Five small gearboxes in a floor-cleaning robot start with the same pinion, pushed on to the shaft of a brushed motor.

Requirements, with z measured along the shaft from the gearbox's inner face:
- The shaft is 2 mm thick, knurled, and ends at z = 6.2. The motor's boss ends at z = -0.2.
- It drives an acetal gear with 36 teeth, module 0.5, 20 degrees and profile shift -0.3. The centres are 12 mm apart, and that gear's teeth lie from z = 0.6 to 4.2.
- The reduction is 3:1.
- The motor runs at 5,400 rpm and gives 7 mN m, with peaks of 14 mN m in both directions.
- The pinion must stay on the shaft without a separate fastener.
- Grease, dust and room temperature surround it.
- 1.5 million are needed a year.

A ratio of 3:1 against 36 teeth means 12 teeth. At that count a standard tooth would be undercut, so the profile is shifted by +0.3, which also suits the mating gear's -0.3 at 12 mm.

I mould it in PA6, because nylon runs well against acetal and 1.5 million a year rules out cutting teeth. At the peak, a tooth carries 14 / 3 = 4.7 N, about 9 MPa at its root, so plain nylon is enough.

The teeth are 4 mm wide and overlap the mating gear by 0.2 mm at each end, which forgives a pinion pressed on slightly too far or too little. Above them a 2 mm collar lengthens the grip on the shaft. Its radius of 2.3 mm is below the tooth root, so the piece still draws straight from the mould. The bore is 1.92 mm, a press fit of 0.08 mm that beds into the knurl.

The part in build123d (millimetres):

```python
"""Motor pinion."""

from collections import namedtuple
from functools import cache
from math import acos, cos, degrees, pi, radians, sin, tan
from build123d import *

def polar(r, angle, about=(0, 0)):
    return about[0] + r * cos(radians(angle)), about[1] + r * sin(radians(angle))


THIN = 1.8
DRAFT = 0.6
GEAR_ROOM = 8.8
PLANE_A = (0.6, 4.2)
SHIFT = 0.3
BACKLASH = 0.07
Mounting = namedtuple("Mounting", "shaft_r boss_r boss_height screw_r thread pitch plate")
FACE_370 = Mounting(1, 3.2, 1.6, 8.5, 3, 0.5, THIN)
PRESS = 0.04  # on the radius of the bore; the shaft is knurled
FIRST = (0.5, 12, 36)


def disc(r, at=(0, 0)):
    return Face(Wire.make_circle(r)).moved(Pos(at[0], at[1]))


def outline(*arcs):
    """A face bounded by points and three-point arcs, joined by straight lines."""
    edges = []
    for this, following in zip(arcs, [*arcs[1:], arcs[0]]):
        if len(this) == 3:
            edges.append(Edge.make_three_point_arc(*this))
        if (Vector(this[-1]) - Vector(following[0])).length > 1e-5:
            edges.append(Edge.make_line(this[-1], following[0]))
    face = Face(Wire(edges))
    return face if face.normal_at().Z > 0 else -face


def teeth(module, count, shift):
    """A 20 degree involute gear with a tooth on +x."""
    pitch = module * count / 2
    base, tip, root = pitch * cos(radians(20)), pitch + module * (1 + shift), pitch - module * (1.25 - shift)
    involute = lambda r: tan(acos(min(base / r, 1))) - acos(min(base / r, 1))
    half = lambda r: degrees((module * (pi / 2 + 2 * shift * tan(radians(20))) - BACKLASH) / (2 * pitch) + involute(pitch) - involute(r))
    flank, arcs = (root, (max(root, base) + tip) / 2, tip), []
    for k in range(count):
        arcs.append([polar(r, 360 * k / count - half(r)) for r in flank])
        arcs.append([polar(r, 360 * k / count + half(r)) for r in flank[::-1]])
    return outline(*arcs)


def prisms(sketches, start, end, slope=DRAFT, plane=Plane.XY, radius=0):
    """Sketches extruded from start to end, narrowing by the draft as they go. radius rounds the edges at the end."""
    way, solids = Vector(0, 0, 1 if end > start else -1), []
    for face in [f for s in (sketches if isinstance(sketches, list) else [sketches]) for f in s.faces()]:
        solid = extrude(face.moved(Pos(0, 0, start)), abs(end - start), dir=way, mode=Mode.PRIVATE).solid()
        if slope:
            solid = solid.draft([f for f in solid.faces() if abs(f.normal_at().Z) < 0.5], Plane((0, 0, start), z_dir=way), slope)
        if radius:
            solid = solid.fillet(radius, solid.edges().filter_by_position(Axis.Z, end - 0.01, end + 0.01))
        solids.append(solid.moved(plane.location))
    return solids


def pad(sketches, start, end, slope=DRAFT, plane=Plane.XY, radius=0):
    add(prisms(sketches, start, end, slope, plane, radius))


def pocket(sketches, mouth, floor, slope=DRAFT, plane=Plane.XY, radius=0):
    add(prisms(sketches, mouth, floor, slope, plane, radius), mode=Mode.SUBTRACT)


def pinion(face):
    with BuildPart() as part:
        pad(teeth(*FIRST[:2], SHIFT), PLANE_A[0] - 0.2, PLANE_A[1] + 0.2, 0)
        pad(disc(2.3), PLANE_A[1] + 0.2, PLANE_A[1] + 2.2, 0)
        pocket(disc(face.shaft_r - PRESS), 0, GEAR_ROOM, 0)
    return part.part


@cache
def make_motor_pinion():
    return pinion(FACE_370)


result = make_motor_pinion()
```
